- Closes the clamp of a robot's rod joint: an M5 screw comes through a hollow shank and pulls this part against a bearing's inner ring.
- Datum: the ring's outer face, z into the shank.
- The ring has a 10 mm bore and is 13.8 mm over its shoulder. Only the ring may be touched, not the seal.
- The shank ends at z = 1. From there its bore is 7.6 mm for 3 mm, then 5.5 mm.
- The screw's tip reaches z = -2.5.
- The part must sit central and be held still by a thin spanner while the screw is driven from the far end. The same part of the neighbouring joint faces it, 60 mm from ring to ring.
- Wiped daily with a damp cloth.
- 480 a year.

A plain M5 hexagon nut, 8 mm across its flats, would slip into the ring's 10 mm bore and clamp nothing. I turn a round one, 13 mm across, which stays on the inner ring. A neck of 7.5 mm, 3 mm long, enters the shank's 7.6 mm bore and centres it. It stops 1 mm short of the bore's floor, so the clamp force always lands on the ring.

The neck also lengthens the thread: with a body only 3 mm thick, the M5 screw still holds over 5.5 mm. Two flats, 11 mm apart and 2 mm deep from the back, take the spanner and leave a full round rim against the ring.

Stainless 303 turns and taps cleanly and stands the damp cloth. The flats are milled afterwards.

The model, in build123d:

```python
"""Fork nut."""

from build123d import *

LEAD = 0.5  # lead-in at the neck's end
NUT_D, NUT_T, NUT_FLATS, NUT_FLATS_T = 13, 3, 11, 2
NUT_NECK = 7.5
NUT_NECK_L = 3
DOWN = (Align.CENTER, Align.CENTER, Align.MAX)


def hole(d, depth):
    Cylinder(d / 2, depth, align=DOWN, mode=Mode.SUBTRACT)


def lathe_section(points):
    """Half a section through the z axis, as (radius, z)."""
    with BuildSketch(Plane.XZ) as section:
        with BuildLine():
            Polyline(*points, close=True)
        make_face()
    return section.sketch


def nut_section():
    """From the face that bears on the inner ring."""
    neck = NUT_NECK / 2
    return [(0, NUT_NECK_L), (neck - LEAD, NUT_NECK_L), (neck, NUT_NECK_L - LEAD), (neck, 0), (NUT_D / 2, 0), (NUT_D / 2, -NUT_T), (0, -NUT_T)]


with BuildPart() as nut:
    revolve(lathe_section(nut_section()))
    with Locations((0, 0, NUT_FLATS_T - NUT_T)), PolarLocations(NUT_FLATS / 2, 2):
        Box(NUT_D, NUT_D, NUT_T, align=(Align.MIN, Align.CENTER, Align.MAX), mode=Mode.SUBTRACT)
    with Locations((0, 0, NUT_NECK_L)):
        hole(5, NUT_NECK_L + NUT_T)

result = nut.part
```
